A mobile robot takes 3 A at 29.2 V from its dock through two exposed contacts on an insulating panel. Design one contact; two are needed.

- The dock's spring contact meets it at mid-length, but may land 20 mm to either side, and slides as the robot settles.
- The panel has two holes for M3 screws, 64 mm apart on a level line. One screw also carries the current to a ring terminal behind.
- The two contacts lie 17 mm apart, centre to centre, one above the other, and must not be bridged easily.
- The panel is 100 mm wide.
- Nothing may stand proud where the dock touches. Hands and cleaning cloths pass over it, and the floor is mopped daily.

The contact must conduct, resist damp and stay smooth under a sliding spring. Brass C260 does the first, and nickel plating keeps the surface from tarnishing. The outline is laser-cut from 3 mm sheet, then the holes are drilled and countersunk.

At 80 × 12 mm with round ends it leaves 5 mm of air to its neighbour and its outline has no corners to catch a cloth. Its front edge stands 3 mm off the panel: left square by the laser, it could still do so, and scratch a hand as well. It is therefore rounded to 0.5 mm all the way round before the strip is plated. The screw heads are sunk flush. They are 6.7 mm across, so 57 mm of plain strip lies between them: 28 mm either side of the middle, for an error of 20.

The thickness comes from the countersinks, not the current. Each is 1.7 mm deep, which leaves 1.3 mm of metal under the head. A 2 mm strip would leave 0.3 mm.

The model, in OpenSCAD:

```openscad
// Charge strip.

$fn = 96;
eps = 0.01;

CLEAR = 3.4;  // ISO 273 medium clearance hole, M3
STRIP = [80, 12, 3];
STRIP_HOLES = 64;
STRIP_SINK_D = 6.72;
STRIP_ROUND = 0.5;  // front edge, before plating: hands and cloths pass over it

// Round end of the strip, with its top edge rounded
module strip_end() {
    r = STRIP[1] / 2;
    rotate_extrude()
        polygon(concat(
            [[0, 0], [r, 0]],
            [for (i = [0 : 24])
                let (a = i * 90 / 24)
                [r - STRIP_ROUND + STRIP_ROUND * cos(a),
                 STRIP[2] - STRIP_ROUND + STRIP_ROUND * sin(a)]],
            [[0, STRIP[2]]]
        ));
}

// Through hole with a 90 degree countersink, its mouth at z = STRIP[2]
module countersunk_hole() {
    sink = (STRIP_SINK_D - CLEAR) / 2;
    translate([0, 0, -eps])
        cylinder(d = CLEAR, h = STRIP[2] + 2 * eps);
    translate([0, 0, STRIP[2] - sink])
        cylinder(r1 = CLEAR / 2, r2 = STRIP_SINK_D / 2 + eps, h = sink + eps);
}

difference() {
    hull()
        for (side = [-1, 1])
            translate([side * (STRIP[0] - STRIP[1]) / 2, 0, 0])
                strip_end();
    for (side = [-1, 1])
        translate([side * STRIP_HOLES / 2, 0, 0])
            countersunk_hole();
}
```
